We need 250 a year of the moving tube of a medical cart's lifting column. It slides 300 mm over a fixed column of 55 x 115 mm with 8 mm corners, guided by one plastic slide on that column's top and one under this tube. Datum: the column's axis, x rearward, and the tube's upper end, where a steel plate carrying the arm is screwed on. At the lower stop the fixed column's slide is level with that end. At the upper stop the slides should still be 120 mm apart, middle to middle, since the arm brings a moment of 30 N m. A plastic shroud hides the tube down to z -445. Its inner faces, drafted 1.5°, are 82.9 mm from the centre at x -10, and an M4 screw holds it there on each side at z -370. A cable clip sits on the rear face at y 20, z -390, on an M3 screw.

Bore, screw channels and shroud supports all run the full length, so one extruded section in 6063-T6 gives them together. At 428 mm each, 250 tubes take 107 m a year. What remains is sawing, drilling, tapping and anodising.

The bore is 61 x 121 mm, 3 mm clear of the fixed column all round, so only the slides touch. Walls are 3 mm. At the upper stop the slides are 127 mm apart, and each takes 30/0.127 = 236 N.

Four thicker corners hold channels at x ±22, y ±68. They are tapped M6 at both ends, 20 mm deep, for the arm's plate above and the slide below. Between the rear corners and the fins the sides step back to a 3 mm wall.

A 9 mm fin on each side reaches out to the shroud's inner face. It is tapped M4 square to the drafted wall, so the shroud is screwed against solid metal and needs no bracket. The clip's M3 thread goes through the rear wall.

The model, in CadQuery:

```python
"""Outer tube. The column's axis stands at x -46, y 0, and the tube's upper end at z 935."""

import math
import cadquery as cq

SIDES = (-1, 1)  # signs of y
PITCHES = {4: 0.7}
LIFT_X = -46
FORMED_WALL = 3
COLUMN = (55, 115, 8)  # depth, width, corner radius
SHROUD_BACK = -12
SHROUD_Y = 87
SHROUD_DRAFT = 1.5
SHROUD_SCREWS = [(-56, 565), (-73, 1009)]


def outward(side):
    draft = math.radians(SHROUD_DRAFT)
    return cq.Vector(-math.sin(draft), side * math.cos(draft), 0)


def on_shroud(side, x, z, out=0):
    """The place at x along the drafted side of the shroud, at height z."""
    draft = math.radians(SHROUD_DRAFT)
    origin = cq.Vector(0, side * (SHROUD_Y - SHROUD_BACK * math.tan(draft)), z)
    along = cq.Vector(math.cos(draft), side * math.sin(draft), 0)
    return origin + along * x + outward(side) * out


TOP_Z = 935
OUTER_Z = (507, TOP_Z)
OUTER_LENGTH = OUTER_Z[1] - OUTER_Z[0]
OUTER_PORTS = (44, 136)  # spacing in x and y
FIN_X = (SHROUD_SCREWS[0][0] - 4.5, SHROUD_SCREWS[0][0] + 4.5)
# The corners of one side (y >= 0): x, y, radius
OUTER_SECTION = [
    (LIFT_X + 33.5, 66, 3),
    (LIFT_X + 27, 74.5, 4),
    (LIFT_X + 15, 74.5, 3),
    (LIFT_X + 15, 63.5, 2),
    (FIN_X[1], 63.5, 2),
    *[(x, on_shroud(1, x, 0, -FORMED_WALL).y - 0.02, 0.6) for x in FIN_X[::-1]],
    (FIN_X[0], 74.5, 2),
    (LIFT_X - 27, 74.5, 4),
    (LIFT_X - 33.5, 66, 3),
]
CLIP_AT = (LIFT_X + 33.5, 20, 545)

points = [(x, y) for x, y, _ in OUTER_SECTION]
points += [(x, -y) for x, y in points[::-1]]
tube = cq.Workplane("XY", origin=(0, 0, OUTER_Z[0])).polyline(points).close().extrude(OUTER_LENGTH)
for x, y, radius in OUTER_SECTION:
    tube = (
        tube.edges("|Z")
        .filter(lambda e: abs(e.Center().x - x) < 0.01 and abs(abs(e.Center().y) - y) < 0.01)
        .fillet(radius)
    )

# The column's passage
depth, width, corner = COLUMN
lower_end = cq.Workplane("XY", origin=(LIFT_X, 0, OUTER_Z[0]))
upper_end = cq.Workplane("XY", origin=(LIFT_X, 0, OUTER_Z[1]))
tube = tube.cut(
    lower_end.rect(depth + 2 * FORMED_WALL, width + 2 * FORMED_WALL)
    .extrude(OUTER_LENGTH)
    .edges("|Z")
    .fillet(corner + FORMED_WALL)
)

# The ports, wider at both ends
tube = tube.cut(lower_end.rarray(*OUTER_PORTS, 2, 2).circle(5 / 2).extrude(OUTER_LENGTH))
tube = tube.cut(lower_end.rarray(*OUTER_PORTS, 2, 2).circle(6 / 2).extrude(20))
tube = tube.cut(upper_end.rarray(*OUTER_PORTS, 2, 2).circle(6 / 2).extrude(-20))

# Blind threads for the shroud's screws
for side in SIDES:
    screw = cq.Workplane(
        cq.Plane(
            origin=on_shroud(side, *SHROUD_SCREWS[0], -FORMED_WALL),
            xDir=(0, 0, 1),
            normal=outward(side) * -1,
        )
    )
    tube = tube.cut(screw.circle(4 / 2).extrude(10))
    tube = tube.cut(screw.circle((4 - PITCHES[4]) / 2).extrude(10 + 3 * PITCHES[4]))

tube = tube.cut(cq.Workplane("YZ", origin=CLIP_AT).circle(3 / 2).extrude(-3))

result = tube
```
